A folding rider's platform hangs on a 20 mm pin behind a truck's steel skirt, and two of these parts hold the pin, 600 a year in all. The pin's axis lies 25 mm behind the skirt's flat rear face; the inner faces of the pair are 216 mm apart, and the platform passes 25 mm behind the axis. With a 120 kg rider on a rear corner, one part may have to take the whole pull of 11.4 kN, straight away from the skirt. A 12 mm proximity switch that watches the platform, threaded M12x1 and with a single nut, also needs a seat, 37 mm below the pin's axis and 11 mm nearer the skirt.

The pull is high because the platform levers against the skirt just below its pin, but the part itself can stay a plain plate. At 12 mm thick, the pin bears on it with 11.4 kN/(20 x 12) = 48 MPa. Behind the hole 12 mm of steel remain, and tearing out through two planes of 12 x 12 mm takes 40 MPa. Both are easy for S235.

The nose is rounded at 22 mm about the pin, which keeps it clear of the passing platform. Below, the plate runs down 55 mm from the axis, so it has room for the switch and a 77 mm edge to weld to the skirt. It is laser cut; the pin holes of both lugs are reamed in line after welding, so that the pin goes through. The switch's hole is drawn at its thread's 12 mm, but isn't laser cut: it is drilled 11 mm and tapped M12x1, because the switch screws into the plate and its one nut only locks it.

The model, in CadQuery:

```python
"""Hinge lug, where it sits on the truck: x = 0 is the fork face and z = 0 the floor, so the pin's axis is at x = -645, z = 215, and the skirt lies toward +x. The plate is centred on y = 0."""

import cadquery as cq

SWITCH_D = 12

PIN_D = 20
SKIRT_REAR = -620
HINGE = (-645, 215)
HINGE_LUG_T = 12
PLATFORM_SWITCH = (-634, 178)

x, z = HINGE
p = (
    cq.Workplane("XZ")
    .polyline([(SKIRT_REAR, 160), (SKIRT_REAR, z + 22), (x - 22, z + 22), (x - 22, z - 12), (x - 2, 160)])
    .close()
    .pushPoints([HINGE])
    .circle(PIN_D / 2)
    .pushPoints([PLATFORM_SWITCH])
    .circle(SWITCH_D / 2)
    .extrude(HINGE_LUG_T / 2, both=True)
)

for corner, radius in [((x - 22, 0, z + 22), 22), ((x - 22, 0, z - 12), 20), ((x - 2, 0, 160), 8)]:
    p = p.edges("|Y").edges(cq.selectors.NearestToPointSelector(corner)).fillet(radius)

result = p
```
